A servo motor drives a robot's waist by a toothed belt. Design the plate that holds the motor in the base and lets a fitter tension the belt by moving it 1.5 mm either way along x.

From the motor's axis: the motor has a 30 mm pilot and two M4 clearance holes at (16.3, −16.3) and (−16.3, 16.3), with the screws coming from the motor's side. The base offers a milled recess, 50 mm along x by 65 mm, with 8.5 mm corner radii, and four M4 threads at (±15, ±26). Motor wires pass through the base in a strip 16 mm wide at x 0, beyond y ±21.5, and must stay free.

The belt runs 12 mm from the motor's face and pulls with 22 N at rated torque, plus its preload. There is no room for nuts. 1,000 a year.

With no room for nuts, the motor screws must thread into the plate. 4 mm DC01 gives M4 nearly six turns. The plate is laser cut, tapped in a jig, deburred and zinc plated.

It measures 44 by 62 mm. In the 50 mm recess that leaves 3 mm at each end, twice the travel asked for. The corners are cut off by 3.5 mm so that they clear the recess's 8.5 mm radii as the plate slides.

Four slots, 4.5 mm wide and with 3 mm between their end centres, give the 1.5 mm either way. A 30.2 mm hole locates the motor's pilot. Notches 19 mm wide and 11.5 mm deep in the two far edges make way for the wires and leave a slotted ear at each corner. If they were no wider than the wires' 16 mm strip, a plate slid by 1.5 mm would cover 1.5 mm of it. If they ended at y ±21.5, where the strip begins, their 2 mm inner radii would stand in its corners, so they run 2 mm deeper. That leaves 1.75 mm of steel beside each slot and 4.4 mm beside the pilot's hole.

The model, in CadQuery:

```python
"""Waist motor plate."""

import cadquery as cq

CLEAR = {2.5: 2.9, 3: 3.4, 4: 4.5, 5: 5.5, 8: 9}
PCD, SCREW, PILOT = 46, 4, 30
PLATE = 4  # the gauge of the sheet that carries it
TAKE_UP = 3
WAIST_EARS = [(15, 26), (15, -26), (-15, 26), (-15, -26)]

side = [(22, 27.5), (18.5, 31), (9.5, 31), (9.5, 19.5), (-9.5, 19.5), (-9.5, 31), (-18.5, 31), (-22, 27.5)]  # its corners clear those of the milled seat, its notches the wires at either end of the travel

result = (
    cq.Workplane("XY")
    .polyline(side + [(-u, -v) for u, v in side])
    .close()
    .extrude(PLATE)
    .edges("|Z")
    .fillet(2)
    .faces(">Z")
    .workplane(origin=(0, 0, 0))
    .hole(PILOT + 0.2)
    .pushPoints(WAIST_EARS)
    .slot2D(TAKE_UP + CLEAR[4], CLEAR[4])
    .cutThruAll()
    .polarArray(PCD / 2, -45, 360, 2)
    .hole(SCREW)
)
```
